The wearer changes the battery of his powered ankle several times a day, by hand and often in a hurry. This front cover carries the pack and comes off with it. Positions are ahead of the shin tube's axis, from the middle plane, and above the sole.

The pack weighs 88 g and is 36 mm wide, from 101.5 to 167.5 mm high, its front face 44 mm ahead. A key panel 9 mm wide and 24 high starts at 140 mm and stands 4 mm out. The pack slides straight back onto its contacts.

Two side covers end 26.7 mm ahead. Each has a lip there, 1.8 mm deep and from 125 to 139 mm high, with its inner face 25.7 mm from the middle. The cover must carry on their outer surface, which reaches 49 mm ahead. Their opening starts at 100.2 mm; a cap closes the top at 168. Between them stands the chassis, 46 mm wide, which ends 26.5 mm ahead.

Splashes and knocks. One on each of 150 legs a year, and one more on every spare pack.

A curved skin with spring latches would need a costly mould for a few hundred a year. Sintered PA12 gives the shape directly and bends often without cracking.

The skin is 2 mm thick, continues the side covers' surface and leaves a 0.3 mm gap to their edges. Two pads inside, each 6 mm wide, reach back to the pack's face and take the bond. A window with 0.3 mm all round lets the key panel through.

Each latch is a tongue of the skin itself, freed by two 0.8 mm slots, 14 mm apart, that run back from a root 40 mm ahead. Its barb catches 0.7 mm behind the side cover's lip. Pinching both sides bends the tongues in by that much. The barbs lie 15 mm from the root, behind the side covers' edges, so the fingers press nearer to it, at about 10 mm, and the strain is about 1.2%. The wearer needs one hand and no tool, and there is no loose part to lose.

The tongues' tips have 1.4 mm to the chassis and move 0.9 mm before the barbs come free, which leaves 0.5 mm. That is why the barb is only 0.8 mm high. One of 1.1 mm would catch by 1 mm, but the tips would then move 1.2 mm; the 0.2 mm left is less than sintered parts hold, so a latch could jam.

The barbs have a sloped nose, so the cover snaps in when it is pushed straight back.

The part in CadQuery (millimetres):

```python
"""Battery cover."""

import math
import cadquery as cq


def sin(degrees):
    return math.sin(math.radians(degrees))


def cos(degrees):
    return math.cos(math.radians(degrees))


CHASSIS_WEB = (24.5, 26.5)
BATTERY, BATTERY_Z, BATTERY_PANEL, PANEL_Z = (17.5, 36, 66), 101.5, (9, 24, 4), 140
BATTERY_X, BATTERY_FACE = CHASSIS_WEB[1] + BATTERY[0] / 2, CHASSIS_WEB[1] + BATTERY[0]
ANKLE_COVER = [(62, -40, 52, 28.6, 2.6, 2.2), (84, -43.2, 53, 28.7, 2.8, 2.55), (102, -41.8, 49.5, 28.9, 3, 2.4), (118, -49, 49, 29.5, 3, 3), (136, -54, 49, 31, 2.9, 3), (155, -57, 49, 32, 2.8, 3), (168, -57, 49, 33, 2.7, 2.9)]
COVER_WALL = 2
FACET_Y = 34.6
FACET, FACET_ROOT = [(-30, 118, 4), (17, 118, 3), (22, 175, 1), (-30, 175, 1)], [(-38, 112, 4), (35, 112, 3), (41, 175, 1), (-56, 175, 1)]
DOOR_X, DOOR_Z, DOOR_GAP, LATCH_Z, LATCH_Y, LATCH_END, LATCH_ROOT, LIP_T, BARB = 27, 100.5, 0.3, (125, 139), (24.4, 25.6), 22, 40, 1.8, 0.8  # the barb comes free while the tongue's tip is still 0.5 from the chassis


def block(x0, x1, y0, y1, z0, z1):
    return cq.Workplane("XY").box(x1 - x0, y1 - y0, z1 - z0, centered=False).translate((x0, y0, z0))


def outline(corners, y):
    """A wire at y through the (x, z) corners, each rounded by its own radius."""
    spots, bends = [cq.Vector(x, y, z) for x, z, _ in corners], []
    for k, p in enumerate(spots):
        r = corners[k][2]
        a, b = (spots[k - 1] - p).normalized(), (spots[(k + 1) % len(spots)] - p).normalized()
        half = math.acos(a.dot(b)) / 2
        bends.append([p + a * (r / math.tan(half)), p + (a + b).normalized() * (r / math.sin(half) - r), p + b * (r / math.tan(half))])
    edges = []
    for bend, following in zip(bends, bends[1:] + bends[:1]):
        edges.append(cq.Edge.makeThreePointArc(*bend))
        edges.append(cq.Edge.makeLine(bend[-1], following[0]))
    return cq.Wire.assembleEdges(edges)


ROUND = range(0, 360, 10)


def on_row(row, angle):
    z, back, ahead, half, full_front, full_back = row
    n = full_front if cos(angle) > 0 else full_back
    r = (abs(cos(angle)) ** n + abs(sin(angle)) ** n) ** (-1 / n)
    return cq.Vector((ahead + back) / 2 + (ahead - back) / 2 * r * cos(angle), half * r * sin(angle), z)


def hoop(points):
    return cq.Wire.assembleEdges([cq.Edge.makeSpline(points, periodic=True, parameters=list(range(len(points) + 1)))])


def between(rows, marks, s):
    """The row at s on smooth curves that pass through the rows at their marks and never overshoot."""
    rates = [[(v - u) / (m1 - m0) for u, v in zip(a, b)] for a, b, m0, m1 in zip(rows, rows[1:], marks, marks[1:])]
    slopes = [rates[0], *([2 * p * q / (p + q) if p * q > 0 else 0 for p, q in zip(a, b)] for a, b in zip(rates, rates[1:])), rates[-1]]
    k = max(i for i in range(len(rows) - 1) if i == 0 or marks[i] <= s)
    h = marks[k + 1] - marks[k]
    t = (s - marks[k]) / h
    return [(1 + 2 * t) * (1 - t) ** 2 * a + t * (1 - t) ** 2 * h * p + t * t * (3 - 2 * t) * b + t * t * (t - 1) * h * q for a, b, p, q in zip(rows[k], rows[k + 1], slopes[k], slopes[k + 1])]


def body(rows, grow=0, count=18):
    """A smooth solid through the rows, made larger all round by grow."""
    rows, marks = [(r[0], r[1] - grow, r[2] + grow, r[3] + grow, *r[4:]) for r in rows], [0]
    for a, b in zip(rows, rows[1:]):
        marks.append(marks[-1] + math.hypot(b[0] - a[0], b[3] - a[3]))
    return cq.Solid.makeLoft([hoop([on_row(row, a + 180) for a in ROUND]) for row in (between(rows, marks, marks[-1] * k / count) for k in range(count + 1))])


def facet(inset):
    """The flat bulge over a board."""
    sections = [(FACET_ROOT, 20), (FACET, FACET_Y - inset)]
    return cq.Solid.makeLoft([outline([(x - math.copysign(1.3 * inset, x), z + inset, r) for x, z, r in corners], y) for corners, y in sections], True)


(inner, outer), (low, high), catch = LATCH_Y, LATCH_Z, DOOR_X - DOOR_GAP - LIP_T - 0.1

door = block(DOOR_X, 80, 0, 50, DOOR_Z, ANKLE_COVER[-1][0] - 0.2).edges("|Y and <Z").fillet(3)
cover = (
    cq.Workplane(obj=body(ANKLE_COVER))
    .union(cq.Workplane(obj=facet(0)))
    .cut(cq.Workplane(obj=body(ANKLE_COVER, -COVER_WALL)))
    .cut(cq.Workplane(obj=facet(COVER_WALL - 0.3)))
    .intersect(door)
)

for z in (low - 0.8, high):
    cover = cover.cut(block(DOOR_X - 1, LATCH_ROOT, 0, 50, z, z + 0.8))

latch = (
    cq.Workplane("XY", origin=(0, 0, low))
    .polyline([(LATCH_END, inner), (DOOR_X + 5, inner), (DOOR_X + 5, outer), (DOOR_X, outer + 1.5), (DOOR_X, outer), (catch, outer), (catch, outer + BARB), (catch - 0.8, outer + BARB), (LATCH_END, outer - 0.4)])
    .close()
    .extrude(high - low)
)
pad = block(BATTERY_FACE, BATTERY_FACE + 3.8, 2, 8, BATTERY_Z + 4, PANEL_Z - 4).edges("|X").fillet(2)  # the pack is bonded on these pads
cover = cover.union(latch).union(pad).mirror("XZ", union=True)

window = block(
    BATTERY_X, 80,
    -BATTERY_PANEL[0] / 2 - 0.3, BATTERY_PANEL[0] / 2 + 0.3,
    PANEL_Z - 0.3, PANEL_Z + BATTERY_PANEL[1] + 0.3,
).edges("|X").fillet(4)

result = cover.cut(window)
```
